A controller of about 0.4 kg hangs on the side of a vacuum pump. I need the piece that joins the two, so that the controller comes off without opening the vacuum.

Take the controller's flat back as zero and the electrical connector's axis as centre. The controller has four M2.5 threads there, 54 mm apart horizontally and 22 mm vertically.

On the pump sits a block 79 mm long and 42 mm high, its back 2 mm from zero. Each end of the block has two M4 threads, 32 mm apart vertically and 5.5 mm from zero. The connector's flange is Ø30; the heads of its four screws lie within Ø29 and end 1 mm from zero, and its pins reach zero.

No screw head may stand proud. The M4 screws must be reachable from the sides with the controller in place. Room air, up to 40 °C; 1,000 pieces.

The block is gripped at its ends and the controller at its back, which makes a shallow U of constant section. I extrude it in 6063-T6, saw it at 42 mm, mill the ears inside and drill it. A bent sheet would need inside radii where the block has square corners.

The web is 2 mm, exactly the space between block and controller. M2.5 countersinks go 1.3 mm into it, so the heads lie flush under the block. These screws stay on the controller.

The two ears are 2.4 mm thick and make the bracket 84 mm long. Their M4 countersinks are 1.95 mm deep. Each ear reaches 11 mm from the controller, so its holes sit midway. The load is about 4 N plus the pull of plugs, which is light for four M4 screws.

With ears 79 mm apart, exactly the block's length, a profile that comes out slightly narrow won't go over the block. So the profile has ears 3 mm thick, milled inside until they stand 79.2 mm apart; at 84 mm overall that leaves them 2.4 mm, still deeper than the countersinks. The M4 screws take up the play of 0.1 mm at each end.

A Ø31 window, a little wider than the connector's flange, leaves its pins and screw heads free.

The part in build123d (millimetres):

```python
"""Bracket. The origin is on the pump's axis, level with the bracket's lower edge; z is up.
The controller's back lies at x = -67 and the connector's axis at y = 0, z = 21; +x points to the pump."""

from build123d import *

EDGE = 0.5
FEED_UP = 21
CASE_X = -67
BRACKET_H = 2 * FEED_UP
BRACKET_L = 84
EAR_W = 11
EAR_T = 2.4  # extruded 3 thick, then milled inside to clear the 79 mm block
EAR_PITCH = 32
BRACKET_T = 2
CASE_GRID = (54, 22)
WINDOW_D = 31
SUNK = {2.5: (2.9, 5.5, 4.7), 4: (4.5, 8.4, 7.5)}  # clearance hole, countersink and head of DIN 965
SADDLE_X, EAR_GAP, EAR_X = CASE_X + BRACKET_T, BRACKET_L - 2 * EAR_T, CASE_X + EAR_W / 2
DOWN = (Align.CENTER, Align.CENTER, Align.MAX)
CUT = Mode.SUBTRACT
FLIP, FRONT, BACK = Rot(180, 0, 0), Rot(90, 0, 0), Rot(-90, 0, 0)
LEFT = Plane((0, 0, 0), x_dir=(0, 1, 0), z_dir=(-1, 0, 0)).location
BRACKET_WEB = Pos(SADDLE_X, 0, FEED_UP) * LEFT * FLIP


def corners(wide, high, at=(0, 0)):
    return [(at[0] + u * wide / 2, at[1] + v * high / 2) for u, v in ((-1, -1), (1, -1), (1, 1), (-1, 1))]


def ear_places(length):
    return [Pos(EAR_X, side * length / 2, FEED_UP + up * EAR_PITCH / 2) * way for side, way in ((-1, FRONT), (1, BACK)) for up in (-1, 1)]


def drilled(d, depth):
    Cylinder(d / 2, depth, align=DOWN, mode=CUT)


def countersunk(d, depth):
    CounterSinkHole(SUNK[d][0] / 2, SUNK[d][1] / 2, depth, 90)


with BuildPart() as bracket:
    with BuildSketch():
        with Locations((EAR_X, 0)):
            Rectangle(EAR_W, BRACKET_L)
        fillet(vertices(), EDGE)
        with Locations((EAR_X + BRACKET_T, 0)):
            Rectangle(EAR_W, EAR_GAP, mode=CUT)
    extrude(amount=BRACKET_H)
    with Locations(BRACKET_WEB):
        drilled(WINDOW_D, BRACKET_T)
        with Locations(corners(*CASE_GRID)):
            countersunk(2.5, BRACKET_T)
    with Locations(ear_places(BRACKET_L)):
        countersunk(4, EAR_T)

result = bracket.part
```
